Close the starboard side of a wedge-shaped housing on a moored craft. The panel comes off ashore for a battery change. Datum: where the stern slope meets the deck; x forward, z up.

The frame's outer face is flat. A 30 mm leg rises at 60° from the datum; a 50 mm deep rafter slopes down forward at 30° from its top edge's end at (352, 659); an upright post begins at x = 1,291.

M5 rivet nuts, heads 1 mm proud, are at (210, 324), (349, 565), (392, 589), (683, 421), (974, 253) and (1,265, 85). A latch head of 14 mm turns at (72, 84). Two upright M8 bolts stand 15 mm inside the frame's face at x = 103 and 1,240; they end at z = 40, and their nuts at z = 17.

Air and water must get out at the foot. A 30 m/s gust presses with 563 Pa. The frame is welded, so positions wander; the holes for the rivet nuts and the latch are drilled after welding, from a template set on the M8 bolts and the ridge. Make 25 a year.

The gust puts 563 Pa x 0.40 m² = 225 N on the panel, under 40 N per screw, so 2 mm sheet of 5052-H32 is enough. It is laser-cut and powder-coated.

No frame member runs along the foot, so that edge would flap. It is bent inward into a 31 mm flange, which stiffens it and drops over the two M8 bolts on rubber grommets. The aft grommet hole is round, 12 mm; the fore one is a 16 x 12 mm slot, which takes up error in length. The foot needs no screws, and the bolts keep it in line while the six screws go in.

The foot stands 26 mm over the deck: above the nuts, below the bolts' ends, and open for air and water. The fore edge stops 2 mm short of the post.

The screw holes are 6.6 mm for M5, which allows 0.8 mm of error all round. A 16 mm hole clears the latch head.

The part in OpenSCAD (millimetres):

```openscad
/*
Starboard side panel.

It lies on its outer face: x runs aft from the datum, y up from the flange's underside, which is 26 over the deck, and z into the housing.
Constants ending in _X, _Y and _Z are in the craft's own frame, where the datum is at x = 307, z = 350.
Those ending in _U and _N run from the datum, up the stern slope and outward from it; PANEL_SCREW_R runs down the roof from the ridge.
*/

$fn = 96;
eps = 0.01;

SHEET = 2;
RIVET_NUT_HEAD = 1;  // height of an M5 rivet nut's head
DECK_W = 990;
DECK_Z = 350;
RAIL_W = 30;
RAIL_Y = (DECK_W - RAIL_W) / 2;
OUTER_Y = DECK_W / 2;
SLOPE_ANGLE = 60;
SLOPE_X = 307;
U = [cos(SLOPE_ANGLE), sin(SLOPE_ANGLE)];  // x and z
N = [-U[1], U[0]];
RIDGE_U = 747;
RIDGE_N = 25;
FOOT_HOLE = 108;
FOOT_X = [302, 1655];
INNER_BOLT_X = [FOOT_X[0] + FOOT_HOLE, FOOT_X[1] - FOOT_HOLE];

// the side panel's edges and corners
PANEL_N = -6;
PANEL_U = 717;
PANEL_Z = 376;
PANEL_X = 1596;
PANEL_R = [25, 15, 15, 20];

PANEL_SCREW_N = -20;
PANEL_SCREW_U = [386, 664];
PANEL_SCREW_R = [for (k = [0:3]) 70 + 336 * k];
PANEL_SCREW_DROP = 41;
PANEL_FLANGE = 31;  // stiffens the lower edge, and drops over the inner foot bolts on grommets
PANEL_FLANGE_OVER = 18;
PANEL_HOLE = 6.6;  // wide holes for its M5 screws, and a slot for the fore grommet
PANEL_SLOT = 16;
LATCH_U = 109;
SPINDLE_HEAD_D = 14;
GROMMET_HOLE = 12;

// Points in the craft's frame, as [x, z].
function slope(u, n) = [SLOPE_X, DECK_Z] + u * U + n * N;
function roof(r, high) = slope(RIDGE_U + high, RIDGE_N - r);

function unit(v) = v / norm(v);

// The arc of radius r that rounds corner q between p and n.
function rounded(p, q, n, r) =
    let (
        a = unit(p - q),
        b = unit(n - q),
        half = acos(a * b) / 2,
        centre = q + unit(a + b) * r / sin(half),
        start = q + a * r / tan(half) - centre,
        from = atan2(start[1], start[0]),
        sweep = (cross(a, b) < 0 ? 1 : -1) * (180 - 2 * half),
        steps = ceil($fn * abs(sweep) / 360)
    )
    [for (i = [0:steps]) centre + r * [cos(from + sweep * i / steps), sin(from + sweep * i / steps)]];

// A face through corners [u, v, radius].
module outline(corners) {
    count = len(corners);
    points = [for (c = corners) [c[0], c[1]]];
    polygon([
        for (i = [0:count - 1])
            let (r = corners[i][2])
            each r == 0
                ? [points[i]]
                : rounded(points[(i + count - 1) % count], points[i], points[(i + 1) % count], r)
    ]);
}

function bend_radius(t) = t < 3 ? t : t + 1;

// Sheet that lies from 0 to base and is bent up there.
module angle_section(base, rise, t) {
    r = bend_radius(t);
    outline([[0, 0, 0], [base, 0, r + t], [base, rise, 0], [base - t, rise, 0], [base - t, t, r], [0, t, 0]]);
}

PANEL_SCREWS = [
    for (u = PANEL_SCREW_U) slope(u, PANEL_SCREW_N),
    for (r = PANEL_SCREW_R) roof(r, -PANEL_SCREW_DROP)
];
PANEL_Y = OUTER_Y + RIVET_NUT_HEAD;
PANEL_EDGE = SHEET + bend_radius(SHEET);  // where the flange's bend begins
PANEL_GROMMET_IN = PANEL_Y + SHEET - RAIL_Y;

// A side panel lies on its outer face, with y up from its flange.
function on_panel(point) = [SLOPE_X - point[0], point[1] - PANEL_Z];

module panel_outline() {
    aft = slope((PANEL_Z + PANEL_EDGE - DECK_Z - PANEL_N * N[1]) / U[1], PANEL_N);
    fore = slope(PANEL_U, (PANEL_X - SLOPE_X - PANEL_U * U[0]) / N[0]);
    corners = [aft, [PANEL_X, aft[1]], fore, slope(PANEL_U, PANEL_N)];
    outline([for (i = [0:3]) let (p = on_panel(corners[i])) [p[0], p[1], PANEL_R[i]]]);
}

module panel_holes() {
    for (p = PANEL_SCREWS)
        translate(on_panel(p))
            circle(d = PANEL_HOLE);
    translate(on_panel(slope(LATCH_U, PANEL_SCREW_N)))
        circle(d = SPINDLE_HEAD_D + 2);
}

aft_grommet = SLOPE_X - INNER_BOLT_X[0];
fore_grommet = SLOPE_X - INNER_BOLT_X[1];

module panel_grommet_holes(y) {
    translate([aft_grommet, y])
        circle(d = GROMMET_HOLE);
    hull()
        for (way = [-1, 1])
            translate([fore_grommet + way * (PANEL_SLOT - GROMMET_HOLE) / 2, y])
                circle(d = GROMMET_HOLE);
}

module flange() {
    translate([aft_grommet + PANEL_FLANGE_OVER, 2 * PANEL_EDGE, 0])
        rotate([90, 0, -90])
            linear_extrude(aft_grommet - fore_grommet + 2 * PANEL_FLANGE_OVER)
                angle_section(2 * PANEL_EDGE, PANEL_FLANGE, SHEET);
}

difference() {
    union() {
        linear_extrude(SHEET)
            panel_outline();
        flange();
    }
    translate([0, 0, -eps])
        linear_extrude(SHEET + 2 * eps)
            panel_holes();
    translate([0, SHEET + eps, 0])
        rotate([90, 0, 0])
            linear_extrude(SHEET + 2 * eps)
                panel_grommet_holes(PANEL_GROMMET_IN);
}
```
